A server's rear slot opening must be closed, and the plug-in card behind it held. The card has no outside ports. Positions are in mm: x from the board's end into the card, y up from its contact edge, z from its top face.

- Chassis side to PCIe CEM full height: outer face at x -1.9, from z -2.8 to 15.6. The toe is 10.2 wide and ends at y -15.2.
- The top flange rests at y 104.9 and points outward. Its notch for a 6-32 screw is 4.42 wide, centred at x -7.0, and opens towards -z.
- The board is 1.57 thick, with 3.2 holes at x 7.5, y 9.35 and 94.75.
- Behind the face, nothing may stand more than 2.67 below the board's underside, fixings included.
- The board is fixed from its top side.
- Card mass: up to 150 g, shared with the slot.
- Needed: 100,000 a year.

The chassis side is set by the standard, so the design work lies in holding the board within 2.67 mm. Two ears, 9.4 mm wide, bend inward under the board at its screw holes. Plain 0.86 mm sheet holds less than two M3 threads, and a standard 2.4 mm nut would hang too low. Each ear therefore has a drawn collar 1.0 mm high, tapped M3. That gives 1.86 mm of thread and reaches 1.86 mm below the board.

At 100,000 a year a progressive die pays. It makes the whole piece from galvanised steel strip, and tumbling takes off the burr. Inside bends are 0.8 mm, close to the sheet's thickness. Reliefs 1.6 mm wide beside each ear run 0.77 mm past the start of the bend, so the face does not tear there. The toe, flange and ear corners are rounded to 1.2 mm for handling. The face has no openings, since no cable passes through it.

CAD program (OpenSCAD, mm):

```openscad
// Bracket.

$fn = 96;

IN = 25.4;
BOARD_T = 1.57;
SCREW_X = 7.5;
SCREW_YS = [9.35, 94.75];
SHEET = 0.034 * IN;
BEND_R = 0.8;
FACE_X = -1.9;  // outer face
FACE_TOP = 15.6;
FACE_W = 18.42;
FLANGE_Y = 104.86;
BRACKET_L = 120.02;
TOE_W = 10.2;
TOE_L = 7.2;
CORNER_R = 1.2;
FLANGE_L = 10.6;
FLANGE_W = 19.05;
FLANGE_DROP = 2.54;
JOG_L = 4.5;
CLAMP_SLOT = 4.42;  // notch for the chassis's 6-32 screw
CLAMP_OUT = 5.08;
EAR_W = 9.4;
EAR_END = 12;
RELIEF_W = 1.6;
RELIEF_TOP = 0;
RELIEF_R = 0.7;
NICK_L = 2;
NICK_DEPTH = 0.3;
THREAD = 3;  // drawn collars with 1.9 of M3 thread; a card may stand only 2.67 under its board
COLLAR_H = 1.0;
FACE_LOW = FACE_TOP - FACE_W;
TOE_Y = FLANGE_Y - BRACKET_L;
FLANGE_TOP = FACE_TOP - FLANGE_DROP;
FLANGE_LOW = FLANGE_TOP - FLANGE_W;
EAR_ROOT = BEND_R - BOARD_T;
CARRIER_YS = [SCREW_YS[0] + EAR_W / 2 + RELIEF_W, SCREW_YS[1] - EAR_W / 2 - RELIEF_W];
eps = 0.01;

// The face's upper and lower edge, each from the toe to the flange's bend, as corners [y, z, radius].
mid = FACE_TOP - FACE_W / 2;
r = SHEET / 2;
jog = FLANGE_Y - JOG_L;
bend = FLANGE_Y - BEND_R;

function toe_edge(side) = [
    [TOE_Y, mid + side * TOE_W / 2, CORNER_R],
    [TOE_Y + TOE_L, mid + side * TOE_W / 2, r],
    [TOE_Y + TOE_L + (FACE_W - TOE_W) / 2, mid + side * FACE_W / 2, r]
];

// a relief on each side of an ear
relief = [
    [EAR_W / 2, EAR_ROOT, 0],
    [EAR_W / 2, RELIEF_TOP, RELIEF_R],
    [EAR_W / 2 + RELIEF_W, RELIEF_TOP, RELIEF_R],
    [EAR_W / 2 + RELIEF_W, FACE_LOW, r]
];

upper = concat(
    toe_edge(1),
    [for (y = CARRIER_YS) each [  // nicks where two punches meet
        [y - NICK_L / 2, FACE_TOP, r],
        [y, FACE_TOP - NICK_DEPTH, 0],
        [y + NICK_L / 2, FACE_TOP, r]
    ]],
    [[jog, FACE_TOP, r], [jog + FLANGE_DROP, FLANGE_TOP, r], [bend, FLANGE_TOP, 0]]
);
lower = concat(
    toe_edge(-1),
    [for (y = SCREW_YS) each concat(
        [for (p = reversed(relief)) [y - p[0], p[1], p[2]]],
        [for (p = relief) [y + p[0], p[1], p[2]]]
    )],
    [[jog + FLANGE_DROP, FLANGE_LOW, r], [bend, FLANGE_LOW, 0]]
);

inner = FACE_X + SHEET;
outer_r = BEND_R + SHEET;
ear_z = -BOARD_T;
bend_x = FACE_X - BEND_R;

function reversed(v) = [for (i = [len(v) - 1:-1:0]) v[i]];
function unit(v) = v / norm(v);
function arc(radius) = [for (i = [0:$fn / 4]) radius * [cos(360 * i / $fn), sin(360 * i / $fn)]];

// Points of the arc that rounds corner p between its neighbours a and b.
function corner_arc(a, p, b, radius) =
    let (
        u = unit(a - p),
        v = unit(b - p),
        half = acos(u * v) / 2,
        centre = p + unit(u + v) * radius / sin(half),
        start = p + u * radius / tan(half) - centre,
        turn = (180 - 2 * half) * sign(cross(v, u)),
        steps = ceil($fn * abs(turn) / 360)
    )
    [for (i = [0:steps])
        let (t = turn * i / steps)
        centre + [start[0] * cos(t) - start[1] * sin(t), start[0] * sin(t) + start[1] * cos(t)]];

// A polygon from corners [x, y, radius].
module rounded_polygon(corners) {
    n = len(corners);
    xy = [for (c = corners) [c[0], c[1]]];
    polygon([for (i = [0:n - 1]) each
        corners[i][2] == 0
            ? [xy[i]]
            : corner_arc(xy[(i + n - 1) % n], xy[i], xy[(i + 1) % n], corners[i][2])]);
}

// A quarter ring about the origin, its ends run on by eps into the sheets that it joins.
module bend_profile() {
    polygon(concat(
        [[outer_r, -eps]], arc(outer_r), [[-eps, outer_r]],
        [[-eps, BEND_R]], reversed(arc(BEND_R)), [[BEND_R, -eps]]
    ));
}

module face() {
    translate([FACE_X, 0, 0])
        rotate([90, 0, 90])
            linear_extrude(SHEET)
                rounded_polygon(concat(lower, reversed(upper)));
}

// flange, bent outward
module flange() {
    translate([bend_x, FLANGE_Y - BEND_R, FLANGE_LOW])
        linear_extrude(FLANGE_W)
            bend_profile();
    translate([0, FLANGE_Y + SHEET, 0])
        rotate([90, 0, 0])
            linear_extrude(SHEET)
                difference() {
                    rounded_polygon([
                        [FACE_X - FLANGE_L, FLANGE_LOW, CORNER_R],
                        [bend_x, FLANGE_LOW, 0],
                        [bend_x, FLANGE_TOP, 0],
                        [FACE_X - FLANGE_L, FLANGE_TOP, CORNER_R]
                    ]);
                    // clamp slot
                    hull()
                        for (z = [FLANGE_LOW, FACE_LOW])
                            translate([FACE_X - CLAMP_OUT, z])
                                circle(d = CLAMP_SLOT);
                }
}

// ear, bent inward under the board
module ear() {
    translate([inner + BEND_R, 0, EAR_ROOT])
        rotate([90, 0, 0])
            linear_extrude(EAR_W, center = true)
                rotate(180)
                    bend_profile();
    difference() {
        union() {
            translate([0, 0, ear_z - SHEET])
                linear_extrude(SHEET)
                    rounded_polygon([
                        [inner + BEND_R, -EAR_W / 2, 0],
                        [EAR_END, -EAR_W / 2, CORNER_R],
                        [EAR_END, EAR_W / 2, CORNER_R],
                        [inner + BEND_R, EAR_W / 2, 0]
                    ]);
            // collar
            translate([SCREW_X, 0, ear_z - SHEET - COLLAR_H])
                cylinder(d = THREAD + SHEET, h = COLLAR_H + eps);
        }
        // thread
        translate([SCREW_X, 0, ear_z - SHEET - COLLAR_H - eps])
            cylinder(d = THREAD, h = COLLAR_H + SHEET + 2 * eps);
    }
}

module bracket() {
    union() {
        face();
        flange();
        for (y = SCREW_YS)
            translate([0, y, 0])
                ear();
    }
}

bracket();
```
